- Sixty a year of a link that joins two 8 mm levers inside a gripper finger, so that both turn together.
- Its two pivots are 71 mm apart. Each is a 3 mm hardened pin in a lined bush, 4.5 mm outside and 3 mm wide, which this link carries.
- Sideways it has a gap of 3.4 mm to run in.
- Each lever turns about a hub of 4.2 mm radius that lies in the link's own plane. The lever swings up to 53° from square to the link, and the link may not touch the hub.
- Load: 610 N, pull or push, reversing slowly.
- Dry indoor air; no oiling in service.

The hub sets the shape. With the lever 53° off square, the hub's centre is 8 x cos 53° = 4.8 mm from the link's centre line, so the hub would cut 1.2 mm into a straight bar 3.6 mm wide. I hollow the bar beside each eye to a radius of 4.4 mm, which leaves 0.2 mm of air and 2.2 mm of width. The eyes have a radius of 3.2 mm.

It is 3 mm thick, which fills the bush's length and leaves 0.4 mm of the gap. The weakest section is at the hollow, whose middle lies 0.7 mm off the line of pull: 610 N makes 92 MPa direct and about 172 in bending.

I laser-cut it from 450 HB wear plate. The sheet is hard as bought, so no later heat treatment shifts the 71 mm. The eyes are drilled and reamed with carbide in a jig, 0.01 mm under the bush's size, and the link is blackened.

The part in build123d (millimetres):

```python
"""Long link. Twice in the first phalanx: as the parallel link, and for the tip."""

import math
from build123d import *

BEARING_PRESS = 0.01
PLAY = 0.2
FIRST = 71
HUB_R = 4.2
SLEEVE_ROOM = HUB_R + PLAY
LEVER = 8
EYE_R, LINK_WIDTH, LINK_THICK, LINK_SWING = 3.2, 3.6, 3, 53  # a lever stands so far from square to its link at most
BUSH = (3, 4.5, 3)
CUT = Mode.SUBTRACT


def polar(radius, angle, about=(0, 0)):
    return about[0] + radius * math.cos(math.radians(angle)), about[1] + radius * math.sin(math.radians(angle))


length = FIRST

aside, along = polar(LEVER, LINK_SWING)
with BuildPart() as part:
    with BuildSketch():
        Rectangle(length, LINK_WIDTH, align=(Align.MIN, Align.CENTER))
        with Locations((along, -aside), (length - along, -aside)):
            Circle(SLEEVE_ROOM, mode=CUT)
        with Locations((0, 0), (length, 0)):
            Circle(EYE_R)
            Circle((BUSH[1] - BEARING_PRESS) / 2, mode=CUT)
    extrude(amount=LINK_THICK)

result = part.part
```
